Please design the upper jaw of a pair of hole punch pliers, 10,000 a year. Datum: its pivot axis, x toward the tail, y away from the work.

- Pivot: a 6.98 mm bush, 9.02 mm long, clamped between handle cheeks. The jaw must turn freely between them.
- Tail: a 4.6 mm guide bush at y = 1.8 travels from x = 30.3 (open) to 36.5 (shut). It must also stop the opening.
- A 5.98 mm rivet crosses below, at (15.4, -13.8) open and (18.3, -9.8) shut.
- The opposite jaw is a mirror image about the rivet's height. The two must stop each other when shut.
- Punch pin on x = -24.2, entering from the back: 2 mm of M3 thread, a 2.44 mm pilot 1.7 mm long, then a 5.9 mm tip that stands 5.5 mm proud and enters the die by 0.35 mm.
- A 1.4 mm leaf lies on the face, held at x = 7 by an M2.5 × 12 cap screw from the back.
- A spring loop of 1 mm wire pulls the tail rearward with 34 N.

The pin sees 1.5 kN. Indoor use, oiled.

The pin pushes with 1.5 kN at 24.2 mm, so the guide bush answers with 1.0 kN on the slot's outer prong. That prong is 2.6 mm thick and sees about 600 MPa, which calls for 42CrMo4 hardened to 44 HRC. The jaw is forged, milled, drilled, then ground to 9.00 mm, 0.01 mm a side inside the cheeks.

The face lies at y = -7.2, which leaves 5.15 mm between the jaws when shut and gives the pin its 0.35 mm entry. A 5 mm radius hollow clears the rivet by 0.4 mm. Behind it a 2 mm land at y = -9.8 is the closing stop. The 4.7 mm slot is open at the rear so the jaw slides in, and its closed end stops the opening.

The nose is 4.1 mm thick to suit the pin. Its seat is tapped 3 mm from the back and reamed to 2.45 mm toward the face, to centre the pilot. The leaf screw's head sits 3.7 mm deep, so 12 mm just passes through the leaf. A 2 mm hole in the outer prong takes the spring.

The model, in CadQuery:

```python
"""Punch jaw."""

import math
import cadquery as cq

JAW_T, JAW_CHAMFER = 9, 0.7
FACE, BACK = -7.2, 6.8
NOSE_X, NOSE_BACK, STEP_X, STEP_TOP, TAPER_X = -28.6, -3.1, -19.7, -0.3, -2
STEP_R = 0.5
RELIEF_X, RELIEF_R, STOP_X = 15.2, 5, (22.7, 24.7)  # the face passes the main rivet and rises to a land, the closing stop
TAIL_FACE, TAIL_X, PRONG_X, TAIL_END = -4.8, 38.9, 42.4, 44.5
JAW_BORE, SLOT_W = 7, 4.7  # the bore and the slot for the bushes
HOOK_X, HOOK_D = 42.2, 2  # the hole for the spring
PUNCH_X = -24.2
SEAT_MOUTH = 3.3
SEAT_D, SEAT_TAP = 2.45, 3  # the punch's seat is tapped from the back, past the punch's thread, and plain toward the face
OPEN = 48
EYE = (-20.6, 2.2)
GUIDE = (21.6, -0.6)
GUIDE_PLAY = 0.1
M3 = 3
PUNCH_OUT = 5.5
LEAF_SCREW_X = 7
CAP_HOLE, CAP_BORE = 2.7, (5, 3.7)
ENTRY = 0.35
EYE_AT, GUIDE_AT = (cq.Plane.XY().rotated((0, 0, OPEN)).toWorldCoords(p) for p in (EYE, GUIDE))
SLOT_X, SLOT_Y = GUIDE_AT.x - EYE_AT.x + GUIDE_PLAY / 2, GUIDE_AT.y + EYE_AT.y
SHUT_GAP = PUNCH_OUT - ENTRY
STOP_Y = FACE - SHUT_GAP / 2
RAMP_X = STOP_X[1] + math.sqrt(RELIEF_R**2 - (RELIEF_R - TAIL_FACE + STOP_Y) ** 2)
JAW_SIDE = [(NOSE_X, FACE), (RELIEF_X, FACE), (STOP_X[0], STOP_Y), (STOP_X[1], STOP_Y), (RAMP_X, TAIL_FACE), (TAIL_X, TAIL_FACE),
            (PRONG_X, SLOT_Y - SLOT_W / 2), (TAIL_END, SLOT_Y + SLOT_W / 2), (TAIL_END, BACK), (TAPER_X, BACK), (STEP_X, STEP_TOP)]
HOLLOWS = (1, 3)  # the sides of that outline which are arcs


def jaw():
    """What both jaws share: the outline, the pivot, the open slot for the guide bush and the hole for the spring."""
    side = cq.Workplane("XY").moveTo(*JAW_SIDE[0])
    for i, end in enumerate([*JAW_SIDE[1:], (STEP_X, NOSE_BACK), (NOSE_X, NOSE_BACK)]):
        side = side.radiusArc(end, RELIEF_R) if i in HOLLOWS else side.lineTo(*end)
    body = (
        side.close()
        .extrude(JAW_T / 2, both=True)
        .edges(cq.selectors.NearestToPointSelector((STEP_X, NOSE_BACK, 0)))
        .fillet(STEP_R)
    )
    slot = (
        cq.Workplane("XY")
        .center(TAIL_END, SLOT_Y)
        .slot2D(2 * (TAIL_END - SLOT_X) + SLOT_W, SLOT_W)
        .extrude(JAW_T, both=True)
    )
    chamfers = (
        cq.Workplane("YZ")
        .pushPoints([(BACK, JAW_T / 2), (BACK, -JAW_T / 2)])
        .polygon(4, 2 * JAW_CHAMFER)
        .extrude(TAIL_END, both=True)
    )
    bore = cq.Workplane("XY").circle(JAW_BORE / 2).extrude(JAW_T, both=True)
    return (
        body.cut(slot)
        .cut(chamfers)
        .cut(bore)
        .copyWorkplane(cq.Workplane("ZX", origin=(HOOK_X, BACK, 0)))
        .hole(HOOK_D, BACK - SLOT_Y)
    )


result = (
    jaw()
    .copyWorkplane(cq.Workplane("XZ", origin=(PUNCH_X, FACE, 0)))
    .cskHole(SEAT_D, SEAT_MOUTH, 90, NOSE_BACK - FACE)
    .copyWorkplane(cq.Workplane("ZX", origin=(PUNCH_X, NOSE_BACK, 0)))
    .hole(M3, SEAT_TAP)
    .copyWorkplane(cq.Workplane("ZX", origin=(LEAF_SCREW_X, BACK, 0)))
    .cboreHole(CAP_HOLE, *CAP_BORE)
)
```
